- Keeps fingers out of a belt drive on the side of a low conveyor, where people walk.
- Datum: the pulley's axis, at the conveyor's outer side face; x along, z up, depth inward.
- The pulley is 60 across; its shaft ends at a depth of 14. The belt runs at a depth of 34.5 to 41.5 and leaves upward into the conveyor's frame, whose underside is at z = 138.
- The motor's bracket closes the back at a depth of 46, from x = -92.5 to 92 and from z = -62 up to 130. It is 6 thick.
- Two posts stand on the bracket at x = ±55, z = -13, tapped M6, and end at a depth of 1.5.
- To tension the belt, the bracket is let down by up to 12 mm.
- Nothing may stand out more than 5 past the side face. Feet and pallet trucks knock it.
- 150 a year; removed for each new belt.

The bracket and the frame already close the back and the top, but for a gap between them, so the guard is a shallow tray with three rims: both ends and the bottom. It is laser-cut from 1.5 mm DC01, folded and powder-coated.

The front lies flush with the conveyor's side and rests on the two posts, through two upright slots. Two M6 screws free it for a belt change. The rims are 45 deep and stop 1 mm short of the bracket. The bottom reaches z = -70, under the bracket's edge, so the gap there isn't open to the front. With the motor let all the way down, the bracket's edge hangs 4 mm below the guard's, and the gap between them is still 1 mm.

At the top there is no rim, because the belt passes there. The front ends 1 mm under the frame. In round holes the guard would ride on the bracket, and that gap would grow to about 13 mm when the motor is let all the way down. That isn't safe: a finger passes a gap of 13 mm, and the belt runs 33 mm behind the front. So the slots are 6.6 wide and 18.6 long, and let the posts sink by 12 while the guard stays up. Each time the belt is tensioned, the two screws are loosened, the guard is pushed up to 1 mm under the frame, and they are tightened again. With the motor down only their grip holds it there. The slots themselves let in no more than a fingertip, which doesn't reach the belt.

The back is open too. The bracket ends 8 mm under the frame, or 20 mm with the motor let down, and the belt runs 4.5 mm in front of it. The guard can't reach past the belt to close this. An angle screwed under the frame, clear of the belt, must hang behind the bracket at a depth of 53, from x = -92 to 82 and down to z = 110, before the drive runs. Its upper leg must start at x = -89, as the guard's end rim reaches in to x = -91 and up to 1 mm under the frame. The model below lacks the angle.

The part in FreeCAD (millimetres):

```python
"""Belt guard. The origin lies on the floor under the conveyor's centre: the pulley's axis meets the side face at (-157, -310, 275), z is up, and depth runs along +y."""

import math
import FreeCAD as App
import Part
from FreeCAD import Vector

CLEAR = {3: 3.4, 4: 4.5, 5: 5.5, 6: 6.6, 8: 9, 10: 11, 12: 13.5, 16: 17.5}
SHEET = 1.5
CONV_HALF = 310
CONV_Z = (413, 532)
MOTOR_PLATE_X = -65
MOTOR_PLATE_Z = 205
MOTOR_AT = (-157, 275)
MOTOR_FACE = -258
GUARD_W = 185
GUARD_POSTS = 110
MOTOR_T = 6
MOTOR_DROP = 12  # how far the bracket is let down to tension the belt


def flange(a, b, out, length, t):
    """Folds a flange towards +y from the edge a-b of the sheet, at an inside radius of t. out points away from the sheet, square to the edge."""
    def at(u, v):
        return a + out * u + Vector(0, v, 0)

    def bend(radius):
        s = radius * math.sqrt(0.5)
        return Part.Arc(at(0, 2 * t - radius), at(s, 2 * t - s), at(radius, 2 * t)).toShape()

    end = 2 * t + length
    profile = Part.Wire([
        bend(2 * t),
        Part.LineSegment(at(2 * t, 2 * t), at(2 * t, end)).toShape(),
        Part.LineSegment(at(2 * t, end), at(t, end)).toShape(),
        Part.LineSegment(at(t, end), at(t, 2 * t)).toShape(),
        bend(t),
        Part.LineSegment(at(0, t), at(0, 0)).toShape(),
    ])
    return Part.Face(profile).extrude(b - a)


def window(at, w, h, depth):
    """An upright slot with round ends, centred on at and running along +y."""
    r, s = w / 2, (h - w) / 2
    profile = Part.Wire([
        Part.LineSegment(at + Vector(r, 0, -s), at + Vector(r, 0, s)).toShape(),
        Part.Arc(at + Vector(r, 0, s), at + Vector(0, 0, s + r), at + Vector(-r, 0, s)).toShape(),
        Part.LineSegment(at + Vector(-r, 0, s), at + Vector(-r, 0, -s)).toShape(),
        Part.Arc(at + Vector(-r, 0, -s), at + Vector(0, 0, -s - r), at + Vector(r, 0, -s)).toShape(),
    ])
    return Part.Face(profile).extrude(Vector(0, depth, 0))


def guard_posts(y):
    return [Vector(MOTOR_AT[0] + side * GUARD_POSTS / 2, y, MOTOR_AT[1] - 13) for side in (-1, 1)]


GUARD_POST_L = MOTOR_FACE - MOTOR_T + CONV_HALF - SHEET


def make_belt_guard():
    x0, x1 = MOTOR_AT[0] - GUARD_W / 2 + 2 * SHEET, MOTOR_PLATE_X - 1 - 2 * SHEET
    z0, z1 = MOTOR_PLATE_Z + 2 * SHEET, CONV_Z[0] - 1
    face, depth = -CONV_HALF, GUARD_POST_L - 2.5
    guard = Part.makeBox(x1 - x0, SHEET, z1 - z0, Vector(x0, face, z0))
    flanges = [
        flange(Vector(x0 + SHEET, face, z0), Vector(x1 - SHEET, face, z0), Vector(0, 0, -1), depth, SHEET),
        flange(Vector(x0, face, z0 + SHEET), Vector(x0, face, z1), Vector(-1, 0, 0), depth, SHEET),
        flange(Vector(x1, face, z0 + SHEET), Vector(x1, face, z1), Vector(1, 0, 0), depth, SHEET),
    ]
    guard = guard.multiFuse(flanges).removeSplitter()
    # the posts sink in these slots with the motor, and the guard stays up under the frame
    slots = [at - Vector(0, 0, MOTOR_DROP / 2) for at in guard_posts(face)]
    return guard.cut([window(at, CLEAR[6], CLEAR[6] + MOTOR_DROP, SHEET) for at in slots])


result = make_belt_guard()
Part.show(result)
```
